This part joins a soft polyurethane suction cup to a robot's vacuum holder and carries the air between them; 20,000 are needed a year. Above, it screws at up to 3 N m into a parallel G1/8 port, 8 mm deep with a flat face 16 mm across, sealed by a 10 x 1.5 mm O-ring. Its upper end takes a 6.8 mm mesh disc, 0.28 mm thick, under a press-in sleeve: shank 7.035 mm, 3.5 mm long including a 7.6 x 0.5 mm flange that must end flush.

Below, measured from the cup's top face, the neck has a 15 mm mouth narrowing to 13.2 mm at 2.5 mm depth, then an 18.4 mm pocket from 6 mm. Rubber stops leave 19 mm clear across and reach 12 mm down; the part must end at least 2 mm short of their tips. The cup pulls with 109 N at -90 kPa, yet is changed by hand. Mass is 10 g at most.

Aluminium 6061-T6 keeps it near 7 g; brass would be about 23 g. It is turned from bar, with the flats and O-ring groove milled, then anodised.

The cup end is a 14 mm shank, which stretches the 13.2 mm bore by 6% to seal. An 18 mm ridge starts 6 mm down, where the pocket begins, and its nearly square face takes the 109 N. A 30 degree lead-in and rounded nose let the wetted neck slide on. The spigot ends at 9 mm, 3 mm short of the stops' tips.

The 19 mm collar has flats for a 16 mm spanner. Its groove, 10.2 to 14.2 mm and 1.15 mm deep, squeezes the ring 23% and stays inside the port's face.

The sleeve's 7 mm H7 seat ends 3.74 mm down, above the thread relief, so the relief keeps a 1.15 mm wall round the 6 mm air bore. Tightening gives about 1.5 kN, or 81 MPa at most on the 19 mm2 beside the seat.

The model, in FreeCAD:

```python
"""Fitting. Threaded stud, spanner collar and ridged spigot round the air bore."""

import FreeCAD as App
import Part
from FreeCAD import Vector
from math import cos, radians, sin, tan

THREAD_D = 9.728
STUD_L, STUD_TIP_D = 6.9, 8.4  # four full turns; they strip at 12 kN, and 3 N m of tightening gives 1.5 kN
RELIEF_D, RELIEF_L = 8.3, 2
COLLAR_D, COLLAR_H, COLLAR_CHAMFER = 19, 6, 0.6
FLATS = 16
GROOVE_ID, GROOVE_OD = 10.2, 14.2
GROOVE_DEPTH = 1.15  # squeezes the O-ring by 23% and is 76% full
AIR_BORE = 6
COUNTERBORE_D = 7.7
SEAT_D, LEAD_IN = 7, 0.3  # H7, for the filter; it ends above the relief, which keeps its full wall
SHANK_D, GRIP_L = 14, 6
FLARE_D, FLARE_L = 15.8, 2.5  # the shank's root fills the neck's mouth, a funnel of 20 degrees
RIDGE_D, RIDGE_LAND, RIDGE_EDGE = 18, 0.4, 0.2
SPIGOT_L, SPIGOT_LEAD, SPIGOT_NOSE_R = 9, 30, 1  # the nose centres in the mouth; the wetted neck goes on by hand
FUNNEL_D = 13  # the air bore's mouth, at 45 degrees
FLANGE_T, SLEEVE_L = 0.5, 3.5
NOSE_STEP = 0.15
MESH_WIRE = 0.14
MESH_NIP = 0.04  # the sleeve flattens the weave's rim by so much


def at_height(point, slope, z):
    """Where the line through point with that slope reaches z."""
    return point[0] + (z - point[1]) / tan(radians(slope)), z


def on_nose(angle):
    """Point of the spigot's rounded nose at that angle from the radial direction."""
    x = SPIGOT_TIP[0] - SPIGOT_NOSE_R * tan(radians((90 - SPIGOT_LEAD) / 2))
    z = SPIGOT_NOSE_R - SPIGOT_L
    return x + SPIGOT_NOSE_R * cos(radians(angle)), z + SPIGOT_NOSE_R * sin(radians(angle))


def in_xz(points):
    return [Vector(x, 0, z) for x, z in points]


FITTING_TOP = COLLAR_H + STUD_L
THREAD_FROM = COLLAR_H + RELIEF_L
MESH_T = 2 * MESH_WIRE
SEAT_DEPTH = SLEEVE_L + MESH_T - MESH_NIP
SPIGOT_TIP = at_height((RIDGE_D / 2, -GRIP_L - RIDGE_LAND), 90 - SPIGOT_LEAD, -SPIGOT_L)

tip_chamfer, relief_chamfer = (THREAD_D - STUD_TIP_D) / 2, (THREAD_D - RELIEF_D) / 2
seat_mouth, ledge = FITTING_TOP - FLANGE_T, FITTING_TOP - SEAT_DEPTH
nose = [on_nose(-SPIGOT_LEAD), on_nose(-(90 + SPIGOT_LEAD) / 2), on_nose(-90)]

outside = Part.makePolygon(in_xz([
    # Stud, ISO 228-1 G1/8 A, and its relief
    (COUNTERBORE_D / 2, FITTING_TOP), (STUD_TIP_D / 2, FITTING_TOP), (THREAD_D / 2, FITTING_TOP - tip_chamfer),
    (THREAD_D / 2, THREAD_FROM + relief_chamfer), (RELIEF_D / 2, THREAD_FROM), (RELIEF_D / 2, COLLAR_H),
    # Collar
    (FLATS / 2, COLLAR_H), (COLLAR_D / 2, COLLAR_H - COLLAR_CHAMFER), (COLLAR_D / 2, 0),
    # Spigot with flared root, ridge and lead-in
    (FLARE_D / 2, 0), (SHANK_D / 2, -FLARE_L), (SHANK_D / 2, -GRIP_L),
    (RIDGE_D / 2 - RIDGE_EDGE, -GRIP_L), (RIDGE_D / 2, -GRIP_L - RIDGE_EDGE), (RIDGE_D / 2, -GRIP_L - RIDGE_LAND), nose[0],
]))
inside = Part.makePolygon(in_xz([
    # Funnel
    nose[-1], (FUNNEL_D / 2, -SPIGOT_L), (AIR_BORE / 2, (FUNNEL_D - AIR_BORE) / 2 - SPIGOT_L),
    # Ledge for the mesh and seat of the sleeve
    (AIR_BORE / 2, ledge), (SEAT_D / 2, ledge), (SEAT_D / 2, seat_mouth - LEAD_IN),
    (SEAT_D / 2 + NOSE_STEP, seat_mouth), (COUNTERBORE_D / 2, seat_mouth), (COUNTERBORE_D / 2, FITTING_TOP),
]))
outline = Part.Wire(outside.Edges + [Part.Arc(*in_xz(nose)).toShape()] + inside.Edges)
fitting = Part.Face(outline).revolve(Vector(0, 0, 0), Vector(0, 0, 1), 360)

# Face groove of the O-ring
groove_floor = Vector(0, 0, COLLAR_H - GROOVE_DEPTH)
groove = Part.makeCylinder(GROOVE_OD / 2, GROOVE_DEPTH, groove_floor).cut(
    Part.makeCylinder(GROOVE_ID / 2, GROOVE_DEPTH, groove_floor))
fitting = fitting.cut(groove)

# Two spanner flats
flat = Part.makeBox(COLLAR_D - FLATS, COLLAR_D, COLLAR_H, Vector(FLATS / 2, -COLLAR_D / 2, 0))
fitting = fitting.cut([flat, flat.rotated(Vector(0, 0, 0), Vector(0, 0, 1), 180)])

result = fitting
Part.show(result)
```
